A robot's wrist is bent by a bevel pair; this is its driving gear. A second, smaller bevel shaft for the tool flange turns inside it.

Datum: the point where the gears' axes cross at 90°; distances run back along the pinion's axis.
- Mate: module 3, 26 teeth, 12 mm face, ratio 1:1.
- Two bearings 6010 (50 × 80 × 16) from 50 to 82 mm, with a 0.5 mm setting shim ahead of them.
- Drive: a tubular shaft ends at 132 mm, with a module 1, 42-tooth spline. A splined sleeve joins it to the pinion and backs the bearings at 82 mm.
- Inner shaft: two bearings 6003 (17 × 35 × 10), at 39 to 49 and 85 to 95 mm; its coupling behind them is 26 mm across.
- 50 Nm peak, 1,760 rpm, greased.
- 100 a year.

The inner shaft makes this pinion a tube. A 34.99 mm bore holds both small bearings between a shoulder at 95 mm and a circlip groove in front. Behind them the bore narrows to 31 mm, which still clears the 26 mm coupling.

Outside, a ground 50.015 mm seat carries the two large bearings, with a 7.5 mm wall over the rear small one. The seat runs 16 mm past the bearings so that the splined sleeve can be pressed on and hold their inner rings. A 58 mm shoulder in front bears on the shim that sets tooth play.

The rear spline starts 2 mm from the drive shaft's end. Its neck, 39.3 mm outside and 31 mm inside, sees about 7 MPa at 50 Nm.

Gear and shaft are one piece of 16MnCr5, turned, cut with straight teeth and case-hardened; the teeth are lapped with their mate.

The part in CadQuery (millimetres):

```python
"""J5 bevel pinion."""

import math
import cadquery as cq

FOREARM_L = 1225
SEAT, SMALL_SEAT = 0.015, 0.01  # how tight a bearing's ring sits, in bearings for shafts over and under 20 mm
EDGE = 0.5
BACKLASH, SPLINE_PLAY = 0.05, 0.02
RUN_OUT = 15  # neck behind a spline, for the hob


def polar(r, angle):
    return r * math.cos(math.radians(angle)), r * math.sin(math.radians(angle))


def stepped(z, *steps):
    """Corners of a stepped round from z upward: each step is (diameter, where it ends)."""
    corners = []
    for d, end in steps:
        corners += [(d, z), (d, end)]
        z = end
    return corners


def section(outer, inner):
    """The half section of a round, anticlockwise, with its square outside edges chamfered."""
    ring = [cq.Vector(d / 2, z) for d, z in outer + inner[::-1]]
    corners = []
    for a, b, c in zip(ring[-1:] + ring, ring, ring[1:] + ring[:1]):
        u, v = b - a, c - b
        if u.normalized().cross(v.normalized()).z > 0.99 and min(u.Length, v.Length) > 2.5 * EDGE:
            corners += [b - u.normalized() * EDGE, b + v.normalized() * EDGE]
        else:
            corners.append(b)
    return [(p.x, p.y) for p in corners]


def involute(r, base):
    return math.sqrt(r * r / base**2 - 1) - math.acos(base / r)


def around(tool, count, start=0):
    """Copies of a tool, evenly spaced about z."""
    return cq.Compound.makeCompound([tool.rotate(cq.Vector(0, 0, 0), cq.Vector(0, 0, 1), start + 360 * k / count) for k in range(count)])


def spur_gaps(m, z, z0, z1, angle, play):
    """The gaps between involute teeth; the first tooth points to +x."""
    pitch = m * z / 2
    base = pitch * math.cos(math.radians(angle))
    root, tip = m * (z / 2 - 1.25), m * (z / 2 + 1.1)

    def gap_angle(r):
        """Half of a tooth gap at this radius, in degrees."""
        return math.degrees(math.pi / (2 * z) + play / (2 * pitch) - involute(pitch, base) + involute(r, base))

    flank = [(r, gap_angle(r)) for r in (root, (root + tip) / 2, tip)]
    one, other = ([polar(r, 180 / z + side * a) for r, a in flank] for side in (-1, 1))
    gap = (
        cq.Workplane("XY", origin=(0, 0, z0))
        .moveTo(*one[0])
        .threePointArc(one[1], one[2])
        .threePointArc(polar(tip, 180 / z), other[2])
        .threePointArc(other[1], other[0])
        .close()
        .extrude(z1 - z0)
    )
    return around(gap.val(), z)


def on_cone(bevel, height, toe=False):
    """(diameter, z) at so many modules above the pitch cone, on the back cone or at the toe."""
    module, teeth, width = bevel
    r, h = module * teeth / 2, height * module / math.sqrt(2)
    k = 1 - width / (r * math.sqrt(2)) if toe else 1
    return round(2 * k * (r + h), 2), round(k * (h - r), 2)


def bevel_rim(bevel):
    """Back cone, face cone and toe of a bevel gear's blank."""
    return [on_cone(bevel, -1.9), on_cone(bevel, 0.8), on_cone(bevel, 0.8, True), on_cone(bevel, -1.9, True)]


def bevel_flank(m, teeth):
    """The middle of a tooth gap's round root, then its flank, on the back cone: (half width, height above the pitch cone)."""
    back = m * teeth / math.sqrt(2)
    base = back * math.cos(math.radians(20))
    points = [(0, -m)]
    for r in (back - 0.78 * m, back, back + 1.1 * m):
        angle = (math.pi * m / 2 + BACKLASH) / (2 * back) - involute(back, base) + involute(r, base)
        points.append((r * math.sin(angle), r * math.cos(angle) - back))
    return points


def bevel_gaps(module, teeth, width):
    """The gaps between straight stub teeth that run to the apex; the first tooth points to +x."""
    r = module * teeth / 2
    heel = cq.Plane(origin=(r, 0, -r), xDir=(0, 1, 0), normal=(1, 0, -1))
    ends = []
    for k in (0.9 - width / (r * math.sqrt(2)), 1.04):
        (root, *one), (_, *other) = ([heel.toWorldCoords((side * w, h)) * k for w, h in bevel_flank(module, teeth)] for side in (-1, 1))
        ends.append(cq.Wire.assembleEdges([
            cq.Edge.makeThreePointArc(one[0], root, other[0]),
            cq.Edge.makeThreePointArc(*other),
            cq.Edge.makeLine(other[2], one[2]),
            cq.Edge.makeThreePointArc(*one[::-1]),
        ]))
    return around(cq.Solid.makeLoft(ends, True), teeth, 180 / teeth)


def groove(seat, d, z0, z1):
    """The ring to cut for a groove from the diameter seat to d."""
    clear_of = seat + math.copysign(1, seat - d)
    return (
        cq.Workplane("XY", origin=(0, 0, z0))
        .circle(max(d, clear_of) / 2)
        .circle(min(d, clear_of) / 2)
        .extrude(z1 - z0)
    )


B6003_OUTSIDE, B6003_WIDTH = 35, 10  # ball bearing 6003-2RS C4 17x35x10
B6010_D, B6010_WIDTH = 50, 16  # ball bearing 6010-2RS C3 50x80x16
MIDDLE_D = (45, 40, 31)
MIDDLE_END = FOREARM_L - 132
END_GAP = 2
BIG_BEVEL = (3, 26, 12)  # module, teeth, width; mitre gear, apex at the origin, teeth facing +z
BIG_BACK = bevel_rim(BIG_BEVEL)[0][1]
BIG_FACE = bevel_rim(BIG_BEVEL)[3][1]
J5_SHOULDER = -50
NEST_TOP = -39
SLEEVE_IN = 38
SLEEVE_OUT = 94
SHIM = 0.5  # behind one gear of each pair at least; chosen on assembly, it sets the backlash
BEVEL_SPACER_L = SLEEVE_OUT - SLEEVE_IN - 2 * B6003_WIDTH
J5_COLLAR, J6_COLLAR = J5_SHOULDER - 2 * B6010_WIDTH, NEST_TOP - 2 * B6003_WIDTH - BEVEL_SPACER_L
# Involute spline, centred by its flanks
SPLINE_MODULE, SPLINE_TEETH = 1, 42
SPLINE_Z0, SPLINE_Z1 = MIDDLE_END + END_GAP - FOREARM_L, J5_COLLAR - 16 - RUN_OUT
SPLINE_TIP_D = SPLINE_MODULE * (SPLINE_TEETH + 2)
NECK_D = round(SPLINE_MODULE * (SPLINE_TEETH - 2.7), 1)
NECK_END = SPLINE_Z1 + RUN_OUT
J5_PINION_BLANK = section(
    [*stepped(SPLINE_Z0, (SPLINE_TIP_D, NECK_END), (B6010_D + SEAT, J5_SHOULDER + SHIM), (58, BIG_BACK)), *bevel_rim(BIG_BEVEL)],
    stepped(SPLINE_Z0, (MIDDLE_D[2], J6_COLLAR), (B6003_OUTSIDE - SMALL_SEAT, BIG_FACE)),
)

result = (
    cq.Workplane("XZ")
    .polyline(J5_PINION_BLANK)
    .close()
    .revolve(360, (0, 0, 0), (0, 1, 0))
    .cut(groove(SPLINE_TIP_D, NECK_D, SPLINE_Z1, NECK_END))
    .cut(groove(B6003_OUTSIDE, 37, NEST_TOP, NEST_TOP + 1.6))
    .cut(bevel_gaps(*BIG_BEVEL))
    .cut(spur_gaps(SPLINE_MODULE, SPLINE_TEETH, SPLINE_Z0, SPLINE_Z1, 25, SPLINE_PLAY))
)
```
